- First pinion of a mower's wheel drive, on the motor shaft: 4,000 rpm at work, both ways, up to 32 mN m.
- Datum: the motor's mounting face, z 0.
- Motor shaft: 3.175 mm, tolerance h6, ending at z 8.5. The motor's pilot boss ends at z 2.
- Mating wheel, 16.5 mm away: acetal, 54 teeth, module 0.5, 20°, shifted inward by 0.3 module, z 2.7 to 7.7. Ratio 4.5:1. Its centre may stand slightly close, as the case is moulded.
- It must never turn or creep on the shaft, and goes on from the shaft's end.
- 60,000 a year.

A ratio of 4.5 to a 54-tooth wheel means twelve teeth. An outward shift of 0.3 module keeps their undercut small.

The blank is turned and reamed from free-cutting steel in one chucking, then hobbed on its bore so the teeth run true at 4,000 rpm. Deep round roots and some backlash let it run even when the centres come out short.

It is 6 mm long, from z 2.3 to 8.3, so it covers the mating face at both ends and clears the pilot boss. The bore is 3.15 H7, which leaves 0.005 to 0.025 mm of press. Even the lightest fit holds about 1 N m in theory, thirty times the need. At the tightest, the 0.85 mm wall under the roots is stretched by up to 0.8%, past its yield, which this ductile steel should take; I would check it on first parts. A 0.3 mm chamfer starts the bore on the shaft.

The part in CadQuery (millimetres):

```python
"""Motor pinion. Its origin is the middle of its lower end, which stands 2.3 above the motor's mounting face."""

from math import acos, cos, pi, radians, sin, tan
import cadquery as cq

MODULE = 0.5
PINION_TEETH = 12
PRESSURE_ANGLE = 20
SHIFT = 0.3  # pinions outward, wheels inward
PINION_BACKLASH, PINION_DEDENDUM, ROOT_ROUND = 0.14, 1.45, 0.55  # in modules; tips and round roots still pass when the centres are 0.16 mm short, and more in the later stages
MOTOR_PINION_FACE = 6
MOTOR_PINION_PRESS = 0.025
MOTOR_PINION_CHAMFER = 0.3
MOTOR_SHAFT_D = 3.175


def gear_outline(module, teeth, shift, backlash, dedendum, addendum=1):
    """Involute teeth with full round roots."""
    alpha, pitch, r = radians(PRESSURE_ANGLE), 2 * pi / teeth, module * teeth / 2
    base, tip, root = r * cos(alpha), r + module * (addendum + shift), r - module * (dedendum - shift)
    start = max(base * 1.002, root + ROOT_ROUND * module)

    def half_tooth(radius):
        roll = acos(base / radius)
        return (pi / 2 + 2 * shift * tan(alpha) - backlash) / teeth + tan(alpha) - alpha - tan(roll) + roll

    def point(radius, angle):
        return (radius * cos(angle), radius * sin(angle))

    radii = [start + (tip - start) * (i / 4) ** 1.5 for i in range(5)]
    outline = cq.Workplane("XY").moveTo(*point(start, -half_tooth(start)))
    for middle in (k * pitch for k in range(teeth)):
        rise, fall = ([point(q, middle + side * half_tooth(q)) for q in radii] for side in (-1, 1))
        outline = (
            outline.spline(rise[1:], includeCurrent=True)
            .threePointArc(point(tip, middle), fall[-1])
            .spline(fall[-2::-1], includeCurrent=True)
            .threePointArc(point(root, middle + pitch / 2), point(start, middle + pitch - half_tooth(start)))
        )
    return outline.close()


bore_r = (MOTOR_SHAFT_D - MOTOR_PINION_PRESS) / 2
bore = cq.Workplane("XY").circle(bore_r).extrude(MOTOR_PINION_FACE)

pinion = (
    gear_outline(MODULE, PINION_TEETH, SHIFT, PINION_BACKLASH, PINION_DEDENDUM)
    .extrude(MOTOR_PINION_FACE)
    .cut(bore)
    .edges(cq.selectors.NearestToPointSelector((0, 0, 0)))
    .chamfer(MOTOR_PINION_CHAMFER)
)

result = pinion
```
